Behind our crawler's camera window we need a piece that does two jobs: press the window onto its seal, and hold the camera board at the right distance.

z = 0 is the back of the front plate, and the window's back is flush with it. The window is 36 mm across. Its O-ring pushes back with an estimated 200 N. The front plate has M2 threads at (0, ±22.5). Four lamps of 8 mm stand at (±12, ±23), with wires behind them.

The camera board is 24 x 24 with M2 screws at (±9.5, ±9.5). Its lens is 16 mm across at most and stands 17 off the board; it must not touch the glass. The room behind the plate is 50 x 53. Dry inside, 40 a year.

Both jobs refer to the same plane, the window's back, so one milled piece of 6061-T6 does them without adding up tolerances.

The front is a plate 34 square and 5 thick. Its corners overlap the front plate, so the holder stops on metal and the seal's squeeze doesn't depend on how hard the screws are pulled. Two ears, 10 wide, reach out to the M2 screws and pass between the lamps with 3 mm each side.

Behind it a 24 square block sets the board 18 from the glass, which leaves the lens 1 mm. An 18 mm bore clears the lens, and its corners still hold M2 threads 5.5 deep.

Each ear carries 100 N at 5.5 mm, which bends it with about 13 MPa.

CAD program (CadQuery, mm):

```python
"""Lens holder. The back of the front plate, the brief's z = 0, is z = 5 here; the window lies toward +z."""

import cadquery as cq

PITCH = {1.6: 0.35, 2: 0.4, 2.5: 0.45, 3: 0.5, 4: 0.7, 5: 0.8, 6: 1, 8: 1, 10: 1, 12: 1.5, 20: 1.5}  # ISO 261; M8 to M20 fine
CLEARANCE = {1.6: 1.8, 2: 2.4, 2.5: 2.9, 3: 3.4, 4: 4.5, 5: 5.5, 6: 6.6, 10: 10.5}  # ISO 273
HOLDER_T = 5
CAMERA_BOARD, LENS_ROOM = 24, 18  # an M12 lens stands 17 off its board
HOLDER_SCREWS = [(0, -22.5), (0, 22.5)]
MODULE_SCREWS = [(x, y) for x in (-9.5, 9.5) for y in (-9.5, 9.5)]


def tapped(body, points, m, depth):
    """Blind threads, each with the tap drill's hole under it."""
    body = body.pushPoints(points).hole(m, depth)
    return body.pushPoints(points).hole(m - PITCH[m], depth + 2 * PITCH[m])


def make_lens_holder():  # presses the window onto its O-ring
    plate = (
        cq.Workplane("XY")
        .rect(34, 34)
        .extrude(HOLDER_T)
        .union(cq.Workplane("XY").rect(10, 51).extrude(HOLDER_T))
        .edges("|Z and (not (>Y or <Y))")
        .fillet(2)
        .edges("|Z and (>Y or <Y)")
        .fillet(3)
    )
    block = (
        cq.Workplane("XY")
        .rect(CAMERA_BOARD, CAMERA_BOARD)
        .extrude(HOLDER_T - LENS_ROOM)
        .edges("|Z")
        .fillet(2)
    )
    part = (
        plate.union(block)
        .faces(">Z")
        .workplane()
        .hole(18)
        .pushPoints(HOLDER_SCREWS)
        .hole(CLEARANCE[2])
    )
    return tapped(part.faces("<Z").workplane(), MODULE_SCREWS, 2, 5.5)


result = make_lens_holder()
```
